- The tip of an extra finger worn on the hand. It touches the things that the wearer steadies and covers the end of a cord.
- Datum: middle of its rear face; y forward, z to the back of the finger.
- It is glued to an end segment whose face is 9.8 x 10.2 mm. Two 1.75 x 5 mm dowels at x ±2.6, z 0, sit half in each piece.
- A 0.6 mm line comes out of that face at x 0, z −2.9. Its knot, 2.6 mm wide and 2 mm long, bears on the end segment, not on the cap.
- Two turns of 1 mm elastic lie round the end segment right behind that face. The elastic reaches them through a notch in the face, 3 mm wide from z 1.5 up. It is retied in use and must stay free of glue.
- The workshop must be able to fit a new line later without breaking the glue.
- Load: 1 N on the pad.
- No more than 15 mm long.
- Bare skin, sweat and rinsing; ten a year.

With only 1 N on the pad, looks and access to the knot shape this piece. It is 13 mm long and narrows from 10.8 by 10.8 mm to a tip rounded by 3.8 mm. On the back a flat falls 3 degrees toward the tip and ends like a nail.

The knot has a pocket 3.2 mm wide and 3.5 mm deep, which clears it by 0.3 mm on each side. The pocket runs out through the palm side, so a new line can be threaded and knotted while the cap stays glued.

Two dowel holes, 2 mm wide and 2.8 mm deep, line it up while the glue sets. The glue goes on thinly round the dowels, with none near the rim, the notch or the pocket: the elastic lies only 0.05 mm behind the face, and what squeezes out at the rim would catch it. I print it in PLA on its glue face, which keeps that face flat and needs no supports. Layers of 0.1 mm keep the steps on the round tip small.

The part in CadQuery (millimetres):

```python
"""Fingertip cap. Its origin is the middle of its rear face.

The y values in the constants count from the finger's root, so that face lies at CAP_SEAM. The hinge and lip belong to other pieces;
they serve here only to find the level of the line, called the tendon."""

from math import cos, radians, tan
import cadquery as cq

HINGE_Y, CHEEK_REACH = 64.5, 4.2
PLAY = 0.3  # in the finger's hinges
EDGE = 0.3  # chamfer of the rear rim and of the dowel holes' mouths
DOWEL_HOLE_D = 2
DOWEL_DEPTH = 2.8
TENDON_D = 0.6
LIP_LEVEL, LIP_FALL = -0.3, 33
LIP_RADIUS = 2
CAP_SEAM, TIP = 76.5, 89.5
CAP_WAIST = (CAP_SEAM, 10.8, 11.2, 3.6)
CAP_SKIN = [CAP_WAIST, (83, 10.6, 10.6, 3.7), (TIP, 9.6, 9, 4.1)]
TIP_RADIUS = 3.8
CROWN_CUT = 0.35  # the back is a flat that cuts so deep into the rounded section, and leaves a crease along each side
NAIL_FALL = 3  # degrees; on the cap that flat falls toward the tip and ends like a nail
DOWEL_PITCH = 5.2
POCKET_D, POCKET_DEPTH = 3.2, 3.5  # room for the tendon's knot


def skin(rows, seam):
    """The cross-sections of one piece."""
    return [
        cq.Sketch().rect(width, height).vertices().fillet(corner).moved(cq.Location((0, 0, seam - y)))
        for y, width, height, corner in rows
    ]


def floor_level(y):
    """Of the tendon's way at y, beyond the hinge's lip."""
    centre_y = HINGE_Y + CHEEK_REACH + PLAY + LIP_RADIUS
    centre_z = LIP_LEVEL - LIP_RADIUS
    fall = radians(LIP_FALL)
    return centre_z + LIP_RADIUS / cos(fall) - (y - centre_y) * tan(fall)


TIP_EYE = floor_level(CAP_SEAM) + TENDON_D  # level at which the tendon comes out under the cap

above_nail = (
    cq.Workplane("XY")
    .box(40, 60, 10, centered=(True, True, False))
    .rotate((0, 0, 0), (1, 0, 0), -NAIL_FALL)
    .translate((0, 0, CAP_WAIST[2] / 2 - CROWN_CUT))
)

cap = (
    cq.Workplane("XZ")
    .placeSketch(*skin(CAP_SKIN, CAP_SEAM))
    .loft()
    .faces(">Y")
    .edges()
    .fillet(TIP_RADIUS)
    .faces("<Y")
    .edges()
    .chamfer(EDGE)
    .cut(above_nail)
    # open to the palm side, so that a new tendon goes in with the cap on
    .pushPoints([(0, 2 * TIP_EYE)])
    .slot2D(2 * abs(TIP_EYE) + POCKET_D, POCKET_D, 90)
    .cutBlind(-POCKET_DEPTH)
    .pushPoints([(-DOWEL_PITCH / 2, 0), (DOWEL_PITCH / 2, 0)])
    .cskHole(DOWEL_HOLE_D, DOWEL_HOLE_D + 2 * EDGE, 90, DOWEL_DEPTH)
)

result = cap
```
